Two hollow shafts in a robot arm need the same retaining piece on their ends. Cables run through both.

- Each shaft end: 40 mm bore, eight M8 threads, 18 deep, on a 55 mm circle.
- Use one, elbow pin: 70 mm outside. The piece seats on the pin's end and holds a taper roller bearing's inner ring through a 70 × 90 shim. Thrust up to 40 kN at peak torque.
- Use two, shoulder shaft: about 69 mm at its end, where an arm's hub sits on a self-locking 1:10 taper. The hub stands 1 mm proud of the shaft. The piece only guards against the hub working loose; allow 10 kN.
- Indoors. The elbow end is under a cap; the shoulder end lies in a slot in the arm, open below and behind.
- Two per robot, 600 a year.

One plain disc serves both ends, turned from C45 and then drilled: 86 mm outside, 10 mm thick, with a 40 mm bore so that the cables pass without a step.

At 86 mm it overlaps the 70 mm pin by 8 mm all round, enough to hold shim and bearing ring. On the pin it is clamped flat, so only that overlap bends: 40 kN round the pin's edge is 182 N/mm, and with a 4 mm lever the 10 mm plate sees about 44 MPa.

On the shoulder shaft it bridges the 1 mm gap, and the whole ring tries to dish. At 10 kN that gives about 75 MPa through the screw holes. Full screw tension would be far more, so there the screws are only tightened lightly and locked.

Eight 9 mm holes on the 55 mm circle take the M8 screws, whose heads stay clear of the bore.

The model, in CadQuery:

```python
"""End plate."""

import cadquery as cq

CLEARANCE = {3: 3.4, 4: 4.5, 5: 5.5, 6: 6.6, 8: 9, 10: 11, 12: 13.5, 16: 17.5, 20: 22}

END_SCREWS, END_BORE = (55, 8, 22.5), 40  # of the end plates; the harness runs through the bore

circle, count, start = END_SCREWS

result = (
    cq.Workplane("XY")
    .circle(86 / 2)
    .extrude(10)
    .edges("%CIRCLE")
    .chamfer(1)
    .faces(">Z")
    .workplane(origin=(0, 0, 10))
    .hole(END_BORE)
    .edges("%CIRCLE")
    .edges(cq.selectors.RadiusNthSelector(0))
    .chamfer(0.5)
    .faces(">Z")
    .workplane(origin=(0, 0, 10))
    .polarArray(circle / 2, start, 360, count)
    .hole(CLEARANCE[8])
)
```
